In a variable vacuum capacitor this piece carries three moving cylinders, closes the end of a bellows and is itself the innermost moving electrode. Datum: the end face of a bronze seat ring, z = 0, positive toward the drive.

- Seat ring: 10 mm bore with a 0.6 mm chamfer at its mouth, free for the first 3 mm. It must centre this piece.
- Bellows: 31 mm outside, flat lip from 29 to 31 mm in diameter at z = 0, extending toward positive z. Air inside it presses with 54 N.
- Cylinder floors rest at z = 13, each 0.4 mm thick and stacked toward z = 0. The first is 48.4 mm outside with a 1.2 mm corner and a 35.8 mm hole; the others have 34.1 mm holes.
- A fixed cylinder of 35.6 mm bore surrounds this piece down to z = 9.3: gap 0.75 mm or more at 7.5 kV.
- Another, 50 mm bore, ends at z = 9.3: stay 1.5 mm away.
- Outside diameter at most 51 mm. No trapped pockets. 50 A RMS at 13.56 MHz. Yearly need 1,500.

One drawn piece can do all three jobs if it is shaped like a hat with the bellows inside. I use 0.8 mm oxygen-free copper, which brazes without flux and carries the current.

The hat's wall is 34 mm outside. That leaves a 0.8 mm gap to the fixed cylinder, and 0.7 mm between its inside and the bellows. The crown closes the bellows. A dimple in its middle, 9.96 mm across and 2.6 mm deep, drops into the seat ring's bore and centres the whole electrode.

The brim takes the cylinder floors. Its turned-up lip, 48.5 mm inside, locates the first cylinder, and the hat's wall locates the other two. The lip ends 1.9 mm short of the outer fixed cylinder. At 50.1 mm the brim stays within its room.

Where wall meets brim the radius is 0.4 mm, as high as the first cylinder's floor is thick, so it ends where the second floor begins and that floor sits flat. A 0.8 mm radius would at that floor's underside still stand 0.11 mm out from the wall, and a 34.1 mm hole leaves only 0.05 mm. The floor would ride 0.12 mm high, too wide a gap for a good braze. Copper takes a bend of half its thickness, but the corner is too tight to draw over, so it is struck to size after the draw.

Three 2 mm holes in the brim, close to the wall, vent the pocket under the stacked floors.

The model, in build123d:

```python
"""Moving plate. A rimmed hat: its crown closes the bellows, its dimple centres it in the seat ring, and its wall is the innermost cylinder.

Here z = 0 is the crown's vacuum face, so the seat ring's end face lies at z = 0.8; positive is toward the drive."""

from build123d import *

PLAY = 0.04
BRAZE_PLAY = 0.1
CAN_D = 50.8
SHEET, FOIL, GAP = 0.8, 0.4, 0.8  # this plate, cylinders, vacuum between them
FIXED_N, MOVING_N = 4, 3
HAT_H = 14.6
BRIM_H = 2.6
BOSS_H = 2.6
VENT_D, VENT_N, VENT_OFF = 2, 3, 1.5  # holes in the brim
PILOT_D = 10
STEP = FOIL + GAP
HAT_D = CAN_D - 2 * (FIXED_N + MOVING_N) * STEP
MOVING_PLATE = [(0, SHEET + BOSS_H), ((PILOT_D - PLAY) / 2, SHEET + BOSS_H, 2 * SHEET), ((PILOT_D - PLAY) / 2, SHEET, SHEET),
                (HAT_D / 2 - SHEET, SHEET, SHEET), (HAT_D / 2 - SHEET, HAT_H, SHEET + FOIL),  # the bend ends under the second floor
                ((CAN_D + BRAZE_PLAY) / 2 - STEP + SHEET, HAT_H, SHEET + 3 * FOIL), ((CAN_D + BRAZE_PLAY) / 2 - STEP + SHEET, HAT_H - BRIM_H)]
MOVING_VENTS = list(PolarLocations(HAT_D / 2 + VENT_OFF, VENT_N))


def line(points, close=False):
    radii = [p[2] if len(p) > 2 else 0 for p in points]
    with BuildLine() as path:
        FilletPolyline([p[:2] for p in points], radius=radii if close else radii[1:-1], close=close)
    return path.wire()


def drawn(points, t=SHEET):
    """Sheet of thickness t that lies on a punch-side line."""
    with BuildPart() as body:
        with BuildSketch(Plane.XZ):
            with BuildLine():
                inner = line(points)
                outer = inner.offset_2d(t, side=Side.RIGHT, closed=False)
                add([inner, outer])
                for end in (inner @ 0, inner @ 1):
                    Line(end, outer.vertices().sort_by_distance(end)[0])
            make_face()
        revolve(axis=Axis.Z)
    return body.part


with BuildPart() as p:
    add(drawn(MOVING_PLATE))
    with Locations(MOVING_VENTS):
        Hole(VENT_D / 2)

result = p.part
```
